We need 50,000 underbodies a year for a round floor robot that 60 kg may step on; positions are x/y from its centre, front -y, floor z = 0. A shell of radius 132, with flanks out to x = ±134 from y = -9 to 83, meets it at z = 36, screwed at ±25/-118, ±78/-44 and ±88/76; arms 14 thick with 72 mm wheels at ±125/37 drop 3.5 degrees on 3 mm pins at ±100.5/-29, z = 36; brush shafts stand at ±78/-74 and a caster (4 mm stem, 30 mm roller, trail 7) at 0/-98. A 68 x 37 x 35 battery enters from below at 0/-54.5, under a board at z = 58.5; suction rises through 48 x 12 at 0/-14; a fan at 0/94 draws from 0/43 and blows down at 56/69; floor sensors sit at radius 125, 0 and ±79 degrees from the front; the bumper slides 3 mm at ±99/-76 and strikes microswitches at ±95.5/-57.5; a nozzle is screwed on at ±47/-10 and a battery door at ±41.5/-66.5; a button at 0/-87.5 presses on the board; a 13.7 x 8.5 rocker and M8 jack face rearward.

So many units hang on this piece that one ABS moulding with 2 mm walls should hold them all. The large openings from below are hollows raised from the underside: battery bay, suction riser, screw towers and the caster's well. The well's radius of 22.8 clears the roller, which swings out to 7 + 15 = 22.

Most of the rest stands up from the floor as drafted posts and ribs, so the mould opens straight. Only the rocker and jack holes need a slide. The wheel arms' pins drop into saddles with slots 3.25 wide, open at the top. A ramped tray under each arm stops its drop, and a rib beside it limits side play to 0.3.

The caster's stem turns in a bore 13 long, which takes its tilting load. With all 60 kg over the caster, 590 N acts 7 off the stem, and these 4.1 Nm would bend a flat roof of 2 mm ABS to some 200 MPa, where it yields near 45. So eight ribs, 2 thick at the foot and 9 high, tie the bore's boss to the well's side wall. The hardest pressed rib carries 590 / 8 = 74 N of the weight and 4130 / (4 x 13) = 79 N of the tilt, 8.8 out from the boss. These 1350 Nmm meet a section of 41 mm3, counting the rib's strip of roof, and give about 33 MPa. The fan's duct is an open trough 8 deep that the fan housing closes. Each floor sensor gets two separate chambers, so the lamp can't shine straight into the receiver.

CAD program (build123d, mm):

```python
"""Chassis."""

import math
from functools import cache
from build123d import *

CUT = Mode.SUBTRACT
KEEP = Mode.INTERSECT
SIDES = (1, -1)  # left, right
WALL = 2
DRAFT = 1
RIB_DRAFT = 0.6
SMALL_PILOT = 1.7
SMALL_BOSS = 4.8
LARGE_PILOT, LARGE_CLEAR, LARGE_BOSS = 2.3, 3.2, 6.2  # for thread-forming screws 2.9
THICK_PIN_RUN = 3.25
BODY_R = 132
UNDER = 15
FLOOR = UNDER + WALL
SPLIT = 36  # seam of chassis and top shell
TOP = 83
FLANK_X = 134
FAIRING_Y = (-9, 83)
FLANK_CHAMFER = [(143, UNDER), (157, 25)]  # radius and height, under the rear corners
ARCH_R = 39
WELL_X = 114.5  # inner wall of the wheel wells
TOWERS = [(s * x, y) for x, y in ((25, -118), (78, -44), (88, 76)) for s in SIDES]  # shell screws
TOWER_TOP, TOWER_BORE, TOWER_WEB = 58, 7.6, 2.2
BUTTON_Y = -87.5
GUIDE_X = 99
SLEEVE_Y = -76
TONGUE_W = 16
PLUNGER_Z = 31
SPRING_FROM_Y, SEAT_Y, SEAT_T, SEAT_SLOT, SILL_Z = -90, -70, 3.2, 3.4, PLUNGER_Z - 4.6
SWITCH_X, SWITCH_Y, SWITCH_PITCH, SWITCH_T = 95.5, -57.5, 6.5, 5.8
AXLE_Y, AXLE_Z = 37, SPLIT
AXLE_D = 3.97
DRIVE_X = 93.5  # the wheel motor's face
PIVOT_ARM, DROOP = 66, 3.5
PIVOT_Y = AXLE_Y - PIVOT_ARM
SPRING_PAD, SPRING_PAD_W = 18.7, 14.4
TRAY_RAMP_Y, TRAY_RAMP = 24, 13
ARM_GUIDE_Y, ARM_GUIDE_L, ARM_GUIDE_TOP, ARM_PLAY = AXLE_Y + 6, 10, 51, 0.3  # a rib beside each gear case keeps the tyre off the well's wall
MODULE = 0.5
PINION_TEETH, CLUSTER_TEETH, WHEEL_TEETH, BRUSH_TEETH = 12, 42, 60, 48
STAGE = MODULE * (PINION_TEETH + CLUSTER_TEETH) / 2
CASE_DEPTH, CASE_END_R = 14, 14.5
BRUSH_X, BRUSH_Y = 78, -74
BRUSH_HEADING = 34  # of the gear train
BRUSH_FACE_Z = FLOOR + WALL + CASE_DEPTH
JOURNAL_D = 7
BRUSH_EARS, EAR_SEAT = [(14, s * 18.3) for s in SIDES], 6  # these drop over two bosses of the chassis
CASTER_Y = -98
CASTER_WELL_R, CASTER_KNEE_Z, CASTER_ROOF_R, CASTER_ROOF = 22.8, 20, 12.5, 39
STEM_D = AXLE_D
STEM_BORE = 4.15
STEM_BOSS_TOP = 52
STEM_RIB_H = 9  # above the well's roof
BAY_W, BAY_L, BAY_Y, BAY_ROOF = 72, 38.2, -54.5, 50.2
DOOR_SCREW_X = 41.5
PORT_W, PORT_L, INLET_Y, OUTLET_Y = 48, 12, -14, 43
DUCT_W, DUCT_TOP = 76, 25
PORT_Z = DUCT_TOP + WALL
NOZZLE_SCREW_X = 47
MOUTH_W = 64
FAN_Y = 94
FAN_EARS = [(-35.5, -12), (24, 25.5), (78.5, -25)]
EXHAUST_AT, EXHAUST_W, EXHAUST_L, EXHAUST_SLOTS = (56, -25), 32, 17, 6
BOARD_Y = -70
BOARD_Z = 58.5
BOARD_HOLES = [(s * 30, y) for y in (25, 0) for s in SIDES]
BUZZER_AT = (28.5, -82)
CLIFF_R, CLIFF_ANGLES, CLIFF_Z, CLIFF_POST_X = 125, (79, -79, 0), 30.5, 9.4  # one ahead of each tyre, one ahead of the caster
CHAMBER_X, CHAMBER_W, CHAMBER_Y, CHAMBER_WALL, WINDOW_W = 3.5, 5.6, (-4.3, 2.8), 1.4, 4
PANEL_TURN, PANEL_Y, PANEL_Z, ROCKER_X, JACK_X = 30, 128.5, 26, -10, 11
UNDERSIDE = None
PLUGS = {  # kind, edge of the board (1 left, -1 right, 0 front), place along it
    "left wheel": ("PH5", 1, 26.2), "right wheel": ("PH5", -1, 26.2),
    "left cliff": ("PH3", 1, -4), "right cliff": ("PH3", -1, -4), "front cliff": ("PH3", 0, 0),
    "left bumper": ("PH2", 1, -12.5), "right bumper": ("PH2", -1, -12.5),
    "left brush": ("PH2", 1, -28), "right brush": ("PH2", -1, -28), "fan": ("PH2", 1, 15.8),
    "battery": ("XH3", UNDERSIDE, 28.5), "power": ("XH4", -1, 11),
}


def tan(degrees):
    return math.tan(math.radians(degrees))


def rect(w, h, at=(0, 0), r=0):
    with BuildSketch() as sketch:
        with Locations(at):
            RectangleRounded(w, h, r) if r else Rectangle(w, h)
    return sketch.face()


def outline(*corners):
    """A closed outline through corners (u, v) or (u, v, radius)."""
    with BuildSketch() as sketch:
        Polygon(*[c[:2] for c in corners], align=None)
        for c in corners:
            if len(c) > 2 and c[2]:
                fillet(sketch.vertices().sort_by_distance((*c[:2], 0))[0], c[2])
    return sketch.face()


def grown(face, by):
    return Face(face.outer_wire().offset_2d(by)) if by else face


def pad(face, z0, z1, draft=DRAFT):
    """The outline at z0, drawn up or down to z1 and narrowing on the way."""
    face = face if face.normal_at().Z > 0 else -face
    way = Vector(0, 0, abs(z1 - z0))
    solid = Solid.extrude_taper(face, way, draft) if draft else Solid.extrude(face, way)
    return Pos(0, 0, z0) * (solid if (z1 - z0) * solid.center().Z > 0 else solid.mirror(Plane.XY))


def post(d, z0, z1, at=(0, 0), draft=RIB_DRAFT):
    """A round boss of diameter d at z0, narrowing toward z1."""
    plane, high = Plane((*at, z0), x_dir=(1, 0, 0), z_dir=(0, 0, z1 - z0)), abs(z1 - z0)
    return Solid.make_cone(d / 2, d / 2 - high * tan(draft), high, plane) if draft else Solid.make_cylinder(d / 2, high, plane)


def rod(d, z0, z1, at=(0, 0)):
    return post(d, z0, z1, at, 0)


def cored(d, mouth, bottom, at=(0, 0)):
    """A drafted hole that measures d half-way down."""
    return post(d + abs(mouth - bottom) * tan(RIB_DRAFT), mouth, bottom, at)


def block(x0, x1, y0, y1, z0, z1):
    return Solid.make_box(abs(x1 - x0), abs(y1 - y0), abs(z1 - z0), Plane((min(x0, x1), min(y0, y1), min(z0, z1))))


def turned(*corners):
    """An outline of (radius, z) revolved about z."""
    return Solid.revolve(Plane.XZ * outline(*corners), 360, Axis.Z)


def across(face, x0, x1):
    """An outline of (y, z) drawn along x."""
    return Solid.extrude(Plane.YZ.offset(x0) * face, (x1 - x0, 0, 0))


def lofted(*levels):
    """Straight from one (outline, z) to the next."""
    return Solid.make_loft([(Pos(0, 0, z) * face).outer_wire() for face, z in levels], ruled=True)


def both(*solids):
    return [*solids, *[s.mirror(Plane.YZ) for s in solids]]


def brush_heading(side):
    return -90 - side * (90 - BRUSH_HEADING)


def brush_frame(side):
    return Location((side * BRUSH_X, BRUSH_Y, BRUSH_FACE_Z), (0, 0, brush_heading(side))) * Rot(180, 0, 0)


def cliff_frame(angle):
    return Rot(0, 0, angle) * Pos(0, -CLIFF_R)


def panel_frame(x):
    """On the flat panel that carries rocker and jack, with z pointing out of it."""
    return Rot(0, 0, PANEL_TURN) * Location((x, PANEL_Y, PANEL_Z), (-90 - DRAFT, 0, 0))


def spot(frame, x=0, y=0, z=0):
    return (frame * Pos(x, y, z)).position


def stations(output_teeth):
    """Along a gear case: second cluster, first cluster, motor."""
    first = MODULE * (PINION_TEETH + output_teeth) / 2
    return first, first + STAGE, first + 2 * STAGE


def case_r(output_teeth):
    return MODULE * output_teeth / 2 + WALL + 1.4


def case_screws(output_teeth):
    second, first, motor = stations(output_teeth)
    third = -case_r(output_teeth) - 1.2 if output_teeth == WHEEL_TEETH else motor + CASE_END_R - WALL - 1.2
    return [((first + second) / 2, 12.6), ((first + second) / 2, -12.6), (third, 0)]


FAN_FRAME = Pos(0, FAN_Y, 0)
DRIVE_MIDDLE_X = DRIVE_X + CASE_DEPTH / 2
CAP_Z = AXLE_Z + 1.7
CAP_SCREW_Y = -9
CAP_SCREW_X = 6
TRAY_Z = AXLE_Z - SPRING_PAD - 1 - (PIVOT_ARM + SPRING_PAD_W / 2) * math.sin(math.radians(DROOP))


def wheel_well(by=0):
    return pad(rect(40, 2 * (ARCH_R + 0.4 + by), (WELL_X - 0.4 - by + 20, AXLE_Y)), TRAY_Z - 4, SPLIT + 1)


def panel_recess(by=0):
    return Rot(0, 0, PANEL_TURN) * pad(rect(44 + 2 * by, 20, (0, PANEL_Y - by + 10 - (PANEL_Z - UNDER + 1) * tan(DRAFT))), UNDER - 1, SPLIT - 2.5 + 2 * by)


def panel_holes():
    return [panel_frame(ROCKER_X) * block(-6.85, 6.85, -4.25, 4.25, -WALL - 0.5, 1), panel_frame(JACK_X) * rod(8.2, -WALL - 0.5, 1)]


@cache
def chassis_skin(inset=0):
    low = UNDER + inset
    with BuildPart() as skin:
        add(turned((0, low), (BODY_R - inset - (SPLIT - low) * tan(1.5), low, 2.5 - inset), (BODY_R - inset, SPLIT), (0, SPLIT)))
        with BuildPart(mode=Mode.PRIVATE) as flanks:
            add(pad(rect(2 * (FLANK_X - inset), FAIRING_Y[1] - FAIRING_Y[0] - 2 * inset, (0, sum(FAIRING_Y) / 2), 2.8 - inset), SPLIT, low, 1.5))
            if not inset:
                fillet(flanks.faces().sort_by(Axis.Z)[0].edges(), 2)
            (r0, z0), (r1, z1) = ((r - 0.6 * inset, z + 0.8 * inset) for r, z in FLANK_CHAMFER)
            add(turned((0, 2 * z0 - z1), (2 * r0 - r1, 2 * z0 - z1), (3 * r1 - 2 * r0, 3 * z1 - 2 * z0), (0, 3 * z1 - 2 * z0)), mode=KEEP)
        add(flanks.part)
        tray = pad(rect(25 - 2 * inset, 66 - 2 * inset, (DRIVE_MIDDLE_X + 2, AXLE_Y - 6), 3 - inset), FLOOR + 1, TRAY_Z - WALL + inset, 3)
        add(both(tray.split(Plane((0, TRAY_RAMP_Y, TRAY_Z - WALL + inset), z_dir=(0, tan(TRAY_RAMP), 1)), Keep.TOP)))  # ramped trays under the gear cases
        add([*both(wheel_well(inset)), panel_recess(inset)], mode=CUT)
    return skin.solid()


def chassis_hollows(by=0):
    """What rises into the chassis from below: battery bay, caster well, suction riser and screw towers."""
    return [pad(rect(BAY_W + 2 * by, BAY_L + 2 * by, (0, BAY_Y), 2 + by), UNDER - 0.5 + by, BAY_ROOF + by),
            turned((0, UNDER - 0.5 + by), (CASTER_WELL_R + by, UNDER - 0.5 + by), (CASTER_WELL_R - 0.2 + by, CASTER_KNEE_Z + by / 4),
                   (CASTER_ROOF_R + 0.6 * by, CASTER_ROOF + by), (0, CASTER_ROOF + by)).translate((0, CASTER_Y, 0)),
            lofted((rect(MOUTH_W + 2.6 + 2 * by, PORT_L + 1.4 + 3 * by, (0, INLET_Y), 2.8 + by), UNDER - 0.5 + by), (port(INLET_Y, 0.15 + 1.65 * by), DUCT_TOP + by)),
            *[post(TOWER_BORE + 1.7 * by, UNDER - 0.5 + by, TOWER_TOP - TOWER_WEB + by * (TOWER_WEB + 1.2) / WALL, at) for at in TOWERS]]


def stem_bore():
    return rod(STEM_BORE, CASTER_ROOF, STEM_BOSS_TOP, (0, CASTER_Y))


def wall_notches():
    """Where the axles and the bumper's plungers and tongue pass the wall."""
    return [*both(across(u_slot(14, AXLE_Y, AXLE_Z - 3.5), WELL_X - 3, WELL_X + 2.5), pad(rect(9.4, 20, (GUIDE_X, SPRING_FROM_Y + 3)), SPLIT + 1, SILL_Z)),
            pad(rect(TONGUE_W + 1.4, 8, (0, -BODY_R)), SPLIT + 1, SPLIT - WALL - 0.2)]


def plug_window():
    """The battery's socket hangs into the bay through it."""
    return pad(rect(20, 9, (0, BOARD_Y + PLUGS["battery"][2] - 1), 2), BAY_ROOF + 3, BAY_ROOF - 0.5)


def port(y, by=0):
    return rect(PORT_W + 2 * by, PORT_L + 2 * by, (0, y), 2 + by)


def duct_outline():
    x, y = DUCT_W / 2, OUTLET_Y + PORT_L / 2
    return outline((-x, y - PORT_L, 2), (x, y - PORT_L, 2), (x, y + 2, 6), (13, FAN_Y + 17, 15), (-13, FAN_Y + 17, 15), (-x, y + 2, 6))


def exhaust_outline(by=0):
    return rect(EXHAUST_W + 2 * by, EXHAUST_L + 2 * by, EXHAUST_AT, 2 + by)


def xy(point):
    return point.X, point.Y


def cliff_chambers():
    """Lamp and sensor each have a chamber and a window of their own, with the dark wall between them down to the underside."""
    y0, y1 = CHAMBER_Y
    return both(pad(rect(CHAMBER_W, y1 - y0, (CHAMBER_X, (y0 + y1) / 2)), CLIFF_Z, FLOOR, RIB_DRAFT), pad(rect(WINDOW_W, WINDOW_W, (CHAMBER_X, 0), 0.8), 0, FLOOR, 0))


def u_slot(width, u, v):
    """A notch with a round bottom about (u, v), open upward."""
    with BuildSketch() as notch:
        with BuildLine():
            Polyline((u - width / 2, v), (u - width / 2 - 0.2, v + 10), (u + width / 2 + 0.2, v + 10), (u + width / 2, v))
            ThreePointArc((u + width / 2, v), (u, v - width / 2), (u - width / 2, v))
        make_face()
    return notch.face()


under_bosses = [(s * x, y) for x, y in ((DOOR_SCREW_X, BAY_Y - 12), (NOZZLE_SCREW_X, INLET_Y + 4), (GUIDE_X, SLEEVE_Y)) for s in SIDES]
board_bosses = [(x, y + BOARD_Y) for x, y in BOARD_HOLES]
fan_bosses = [(x, y + FAN_Y) for x, y in FAN_EARS]
cap_bosses = [(s * (DRIVE_MIDDLE_X + x), PIVOT_Y + CAP_SCREW_Y) for x in (-CAP_SCREW_X, CAP_SCREW_X) for s in SIDES]
brush_bosses = [xy(spot(brush_frame(s), *at)) for s in SIDES for at in BRUSH_EARS]
cliffs = [cliff_frame(a) for a in CLIFF_ANGLES]
housing = rect(2 * (CHAMBER_X + CHAMBER_WALL) + CHAMBER_W, CHAMBER_Y[1] - CHAMBER_Y[0] + 2 * CHAMBER_WALL, (0, sum(CHAMBER_Y) / 2))
saddles = [DRIVE_MIDDLE_X + s * (CASE_DEPTH / 2 + 1.6) for s in SIDES]
switch_z, root = PLUNGER_Z - SWITCH_T / 2, FLOOR - 0.5
with BuildPart() as arm_guide:
    add(pad(rect(ARM_GUIDE_L, WALL, (DRIVE_X - ARM_PLAY - ARM_GUIDE_L / 2, ARM_GUIDE_Y)), TRAY_Z - 0.5, ARM_GUIDE_TOP, RIB_DRAFT))
    chamfer(arm_guide.faces().sort_by(Axis.Z)[-1].edges().sort_by(Axis.X)[-1], 1)
    add(block(0, DRIVE_X - WALL, 0, BODY_R, 0, root), mode=CUT)
with BuildPart() as chassis:
    add(chassis_skin())
    add(chassis_skin(WALL), mode=CUT)
    # floor duct to the fan, and the exhaust
    add([pad(grown(duct_outline(), WALL), root, DUCT_TOP), FAN_FRAME * pad(exhaust_outline(WALL), root, DUCT_TOP)])
    add([pad(duct_outline(), DUCT_TOP, FLOOR), FAN_FRAME * pad(exhaust_outline(), DUCT_TOP, FLOOR)], mode=CUT)
    add([post(LARGE_BOSS, root, DUCT_TOP, at) for at in fan_bosses])
    add([cored(LARGE_PILOT, DUCT_TOP, FLOOR, at) for at in fan_bosses], mode=CUT)
    with BuildSketch(Plane.XY.offset(FLOOR)):  # grilles of exhaust and buzzer
        with Locations((EXHAUST_AT[0], FAN_Y + EXHAUST_AT[1])), GridLocations(5.3, 0, EXHAUST_SLOTS, 1):
            RectangleRounded(3.6, EXHAUST_L - 2, 1.2)
        with Locations((BUZZER_AT[0], BUZZER_AT[1] + 1)), GridLocations(3.8, 0, 4, 1):
            SlotOverall(8, 2.4, rotation=90)
    extrude(amount=-WALL, taper=DRAFT, mode=CUT)
    # bay, caster well, riser and towers, with what stands on them
    add(chassis_hollows(WALL))
    add([post(SMALL_BOSS, BAY_ROOF + 1, BOARD_Z, at) for at in board_bosses])
    add(pad(rect(2.2, 17, (0, BUTTON_Y + 5.5)), root, BOARD_Z, RIB_DRAFT))  # bears the push on the button
    add(post(STEM_D + 4.4, CASTER_ROOF + 1, STEM_BOSS_TOP, (0, CASTER_Y)))
    stem_rib = pad(rect(2 * CASTER_ROOF_R + 5, WALL), CASTER_ROOF - 1, CASTER_ROOF + WALL + STEM_RIB_H, RIB_DRAFT)
    add([Pos(0, CASTER_Y) * Rot(0, 0, turn) * stem_rib for turn in (0, 45, 90, 135)])  # four bars make eight ribs from the stem's boss to the well's side wall
    add([frame * pad(housing, root, CLIFF_Z, RIB_DRAFT) for frame in cliffs])
    add([post(SMALL_BOSS + 0.2, root, UNDER + 9.5, at) for at in under_bosses])
    add(both(pad(rect(1.8, 16, (GUIDE_X, SEAT_Y - 7)), root, SILL_Z, RIB_DRAFT)))  # ties each bumper spring's seat to the wall
    add(chassis_hollows(), mode=CUT)
    add([plug_window(), pad(port(INLET_Y), UNDER, PORT_Z, 0), post(STEM_BORE + 0.8, CASTER_ROOF, CASTER_ROOF + 0.5, (0, CASTER_Y), 45)], mode=CUT)
    add(stem_bore(), mode=CUT)
    add([hole for at in TOWERS for hole in (rod(LARGE_CLEAR, SPLIT, TOP, at), post(LARGE_BOSS + 0.5, TOWER_TOP + 1.3, TOWER_TOP, at, 10))], mode=CUT)
    add([cored(SMALL_PILOT, BOARD_Z, BAY_ROOF + 1.5, at) for at in board_bosses], mode=CUT)
    add([cored(SMALL_PILOT, UNDER, UNDER + 8.3, at) for at in under_bosses], mode=CUT)
    # guides of the wheel units, and saddles of their pivots
    add(both(arm_guide.solid()))
    add(both(*[pad(rect(3, 9, (x, PIVOT_Y)), root, CAP_Z, RIB_DRAFT) for x in saddles]))
    add([post(SMALL_BOSS + 0.3, root, CAP_Z, at) for at in cap_bosses])
    add(both(pad(rect(2 * CAP_SCREW_X, 1.8, (DRIVE_MIDDLE_X, PIVOT_Y + CAP_SCREW_Y)), root, CAP_Z - 1, RIB_DRAFT)))
    add([cored(SMALL_PILOT, CAP_Z, CAP_Z - 12, at) for at in cap_bosses], mode=CUT)
    add([*both(across(u_slot(THICK_PIN_RUN, PIVOT_Y, AXLE_Z), saddles[1] - 2, saddles[0] + 2)), *wall_notches()], mode=CUT)
    # bumper springs' seats and the switches' posts
    add(both(pad(rect(10, SEAT_T, (GUIDE_X, SEAT_Y + SEAT_T / 2 - 0.15)), root, PLUNGER_Z + 4, RIB_DRAFT)))
    add(both(Pos(GUIDE_X, SEAT_Y) * Rot(0, 0, 90) * across(u_slot(SEAT_SLOT, 0, PLUNGER_Z), -1, SEAT_T + 1)), mode=CUT)
    screwed, pegged = ((SWITCH_X - s * SWITCH_PITCH / 2, SWITCH_Y) for s in SIDES)
    add(both(post(4.2, root, switch_z, screwed), post(3.9, root, switch_z, pegged), rod(1.9, switch_z, switch_z + 3, pegged)))
    add(both(cored(1.25, switch_z, switch_z - 6, screwed)), mode=CUT)
    # cliff sensors
    add([frame * post(d, root, CLIFF_Z, (x, 0)) for frame in cliffs for d, x in ((SMALL_BOSS, CLIFF_POST_X), (3.8, -CLIFF_POST_X))])
    add([frame * rod(2, CLIFF_Z, CLIFF_Z + 2, (-CLIFF_POST_X, 0)) for frame in cliffs])
    add([frame * hole for frame in cliffs for hole in (cored(SMALL_PILOT, CLIFF_Z, CLIFF_Z - 8, (CLIFF_POST_X, 0)), *cliff_chambers())], mode=CUT)
    # brush units, rocker and jack
    for frame in map(brush_frame, SIDES):
        add([rod(JOURNAL_D + 4.2, 0, FLOOR, xy(spot(frame))), *[rod(SMALL_BOSS, 0, FLOOR, xy(spot(frame, *at))) for at in case_screws(BRUSH_TEETH)]], mode=CUT)
    add([post(SMALL_BOSS + 0.2, root, BRUSH_FACE_Z - EAR_SEAT, at) for at in brush_bosses])
    add([cored(SMALL_PILOT, BRUSH_FACE_Z - EAR_SEAT, FLOOR + 1, at) for at in brush_bosses], mode=CUT)
    add(panel_holes(), mode=CUT)

result = chassis.part
```
